Turned by the thumb of the hand that holds the tool, this nut sets a pipe wrench's opening and then carries the moving jaw's pull of 17 kN. It runs on a 1 in–5 Acme shank, 25.4 mm over the crests and 19.9 mm at the roots, whose thread exists only on two opposite edges of a bar 12 mm thick. It sits in a window in an aluminium frame: measured from the face it bears on, the window is about 20 mm long, and its front wall stands 19 mm from the shank's axis. The nut tips up to 3° with the shank. Expect wet, gritty hands and 8,000 pieces a year.

Since the shank has thread on only two edges, the nut needs length: at 16 mm it spans three pitches. Its flanks then bear about 17,000 / 142 = 120 MPa, easy for hardened C45. The length leaves about 4 mm in the window for tipping.

At 32 mm across it clears the front wall by 3 mm and keeps 2.5 mm of metal outside the thread's root, even at the groove. The end face presses the aluminium at roughly 80 MPa.

It is a plain turned ring, so bar stock on a lathe makes it in one chucking, with a through bore for the threading tool. The 20.5 mm bore and 25.9 mm thread root clear the shank, and the flanks have about 0.27 mm of play to allow for hardening and grit. Both ends have a 1.5 mm lead-in, and it fits either way round. Two bands of diamond knurl, 0.3 mm deep, give the thumb its hold, with a shallow groove between them. Blackening and oil slow the rust.

The model, in CadQuery:

```python
"""Nut. A ring with an inside thread, and two bands of diamond knurl beside a groove."""

from math import radians, tan
import cadquery as cq

PITCH = 5.08
THREAD_ANGLE = 29
ROOT_FLAT = 1.9
NUT_BORE = 20.5
NUT_ROOT_D = 25.9
THREAD_START = -14.3
NUT_D, NUT_L, NUT_Y, NUT_GROOVE, NUT_GROOVE_D, NUT_CHAMFER, NUT_LEAD_IN = 32, 16, 1.5, 3.4, 31, 0.4, 1.5
NUT_THREAD_START, NUT_TURNS = (THREAD_START + PITCH / 2 - NUT_Y) % PITCH - 2 * PITCH, 6
KNURLS, KNURL_SIZE, KNURL_DEPTH, KNURL_ROWS = 44, (2, 2.7), 0.3, (2, 3.45, 4.9)


def thread_turn(root_d, open_d):
    """One turn of the Acme groove about Z, from its root out to the open side."""
    half = ROOT_FLAT / 2 + abs(open_d - root_d) / 2 * tan(radians(THREAD_ANGLE / 2))
    section = [(root_d / 2, -ROOT_FLAT / 2), (open_d / 2, -half), (open_d / 2, half), (root_d / 2, ROOT_FLAT / 2)]
    helix = cq.Wire.makeHelix(PITCH, PITCH, root_d / 2)
    return cq.Workplane("XZ").polyline(section).close().sweep(helix, isFrenet=True)


def pyramid(base, apex):
    """A solid from a flat base outline up to a point."""
    outlines = [base] + [[a, b, apex] for a, b in zip(base, base[1:] + base[:1])]
    faces = [cq.Face.makeFromWires(cq.Wire.makePolygon([cq.Vector(*p) for p in points], close=True))
             for points in outlines]
    return cq.Solid.makeSolid(cq.Shell.makeShell(faces))


r, c, band, groove = NUT_D / 2, NUT_CHAMFER, (NUT_L - NUT_GROOVE) / 2, thread_turn(NUT_ROOT_D, NUT_BORE - 1)
half = [(NUT_BORE / 2, NUT_LEAD_IN), (NUT_ROOT_D / 2 + 0.1, 0), (r - c, 0), (r, c), (r, band), (NUT_GROOVE_D / 2, band)]
w, h = (size / 2 for size in KNURL_SIZE)
x = r + 0.01
diamond = pyramid([(x, w, 0), (x, 0, h), (x, -w, 0), (x, 0, -h)], (r - KNURL_DEPTH, 0, 0))
knurl = [diamond.moved(cq.Location((0, 0, z), (0, 0, 1), (n + k / 2) * 360 / KNURLS))
         for k, row in enumerate(KNURL_ROWS) for z in (row, NUT_L - row) for n in range(KNURLS)]

nut = (
    cq.Workplane("XZ")
    .polyline(half + [(x, NUT_L - z) for x, z in half[::-1]])
    .close()
    .revolve(360, (0, 0, 0), (0, 1, 0))
)
for k in range(NUT_TURNS):
    nut = nut.cut(groove.translate((0, 0, NUT_THREAD_START + k * PITCH)))
nut = nut.cut(cq.Compound.makeCompound(knurl))

result = nut
```
